Each end cap of a small rail carriage has an M4 grease port, and the one without a nipple has to be shut. The plug is removed by hand when the nipple changes ends. The port runs right through the plastic cap, 8 mm long, with a steel body behind it that the plug must not touch. A 0.6 mm steel plate with a 4.4 mm hole lies on the cap's outer face, and the head bears on it inside a 6 mm wide recess in a rubber seal. The seal's lip stands 2.4 mm above the plate; stay below that, so that nothing hits an end stop before the lip does. Grease pressure is a few bar, and dust and coolant reach the outside. Two per carriage make 400,000 a year.

Grease at, say, 3 bar pushes on the M4 section with under 4 N, so strength isn't the issue; wear from repeated removal is. A steel screw settles that. At 400,000 a year I cold head it from 23MnB4 wire, roll the thread and blacken it.

The shank is 8 mm long. From the plate's face to the steel body is 8.6 mm, so the tip stops 0.6 mm short and the head always seats first. The thread ends one pitch below the head, as rolling needs.

The head is 5.6 mm wide, which fits the 6 mm recess, and 2.2 mm high, just below the seal's lip. Its rounded top has a 2.5 mm hexagon socket, 1.4 mm deep, because a spanner couldn't get round the head inside the recess.

The model, in CadQuery:

```python
"""Port plug."""

import math

import cadquery as cq

PORT_D = 4
PLUG_HEAD_D, PLUG_HEAD_H, PLUG_RIM, PLUG_TOP_D, PLUG_KEY = 5.6, 2.2, 0.9, 3.4, 2.5
PLUG_L, PLUG_SOCKET = 8, 1.4


def plug_blank(shank_d):
    """The plug before its socket is sunk."""
    r, tip = shank_d / 2, 0.4
    return (
        cq.Workplane("XZ")
        .moveTo(0, PLUG_HEAD_H)
        .lineTo(0, -PLUG_L)
        .lineTo(PORT_D / 2 - tip, -PLUG_L)
        .lineTo(r, tip - PLUG_L)
        .lineTo(r, 0)
        .lineTo(PLUG_HEAD_D / 2, 0)
        .lineTo(PLUG_HEAD_D / 2, PLUG_RIM)
        .tangentArcPoint((PLUG_TOP_D / 2, PLUG_HEAD_H), relative=False)
        .close()
        .revolve(360, (0, 0, 0), (0, 1, 0))
    )


socket = (
    cq.Workplane("XY", origin=(0, 0, PLUG_HEAD_H))
    .polygon(6, PLUG_KEY / math.cos(math.pi / 6))
    .extrude(-PLUG_SOCKET)
)
plug = plug_blank(PORT_D).cut(socket)

result = plug
```
